A detector block must stay at 40 °C while the air round it falls to −25 °C, on a 10 W heater that cuts out at 60 °C. The block is 13 × 26 × 18 mm; the heater, 22 × 15 × 1 mm, is glued to one of its 26 mm wide sides. On the opposite side a motor stands 2 mm away. Block and heater lie in a tube of 79 mm bore: from the tube's axis, the block reaches from 16 to 29 mm, centred sideways. Design the insulation for the sides that can have it; it's glued on once the heater is in place, and the tube then slides over it. It's dry in there. One instrument needs one, and we build 40 a year.

The motor's side has no room for insulation, so the jacket is a U that slips over the heater and the two short sides. Cut by laser from foam sheet 15 mm thick, it needs no tool.

That thickness becomes its height and covers the heater from end to end. Inside it is 26 mm wide, the block's own width, and leaves 1 mm at the back for the heater. The walls are 4 mm at the sides and 5 mm behind the heater.

The tube limits the outer corners. Left sharp, they would reach 38.9 mm from its axis, 0.6 mm from the wall. With a radius of 6 mm they end at 37 mm, so the tube slides past without dragging on the foam.

At 0.04 W/mK, 780 mm² of foam about 4.5 mm thick loses 0.04 × 0.00078 × 65 / 0.0045 = 0.45 W at −25 °C, a small part of the heater's 10 W.

CAD program (OpenSCAD, mm):

```openscad
// Foam jacket. The origin lies 22 mm from the tube's axis, and x points away from that axis.

$fn = 96;

BLOCK_X = [-6, 7];
BLOCK_W = 26;

JACKET_T = 15;
SIDE_WALL = 4;
BACK_WALL = 5;
CORNER_R = 6;

w = BLOCK_W / 2;
back = BLOCK_X[1] + 1;
eps = 0.01;

// Rectangle from the open front to the back, with its two back corners rounded
module outline() {
    x = back + BACK_WALL - CORNER_R;
    y = w + SIDE_WALL;
    hull() {
        translate([BLOCK_X[0], -y])
            square([x - BLOCK_X[0], 2 * y]);
        for (side = [-1, 1])
            translate([x, side * (y - CORNER_R)])
                circle(r = CORNER_R);
    }
}

module jacket() {
    linear_extrude(height = JACKET_T)
        difference() {
            outline();
            // Room for the block, open at the front
            translate([BLOCK_X[0] - eps, -w])
                square([back - BLOCK_X[0] + eps, BLOCK_W]);
        }
}

jacket();
```
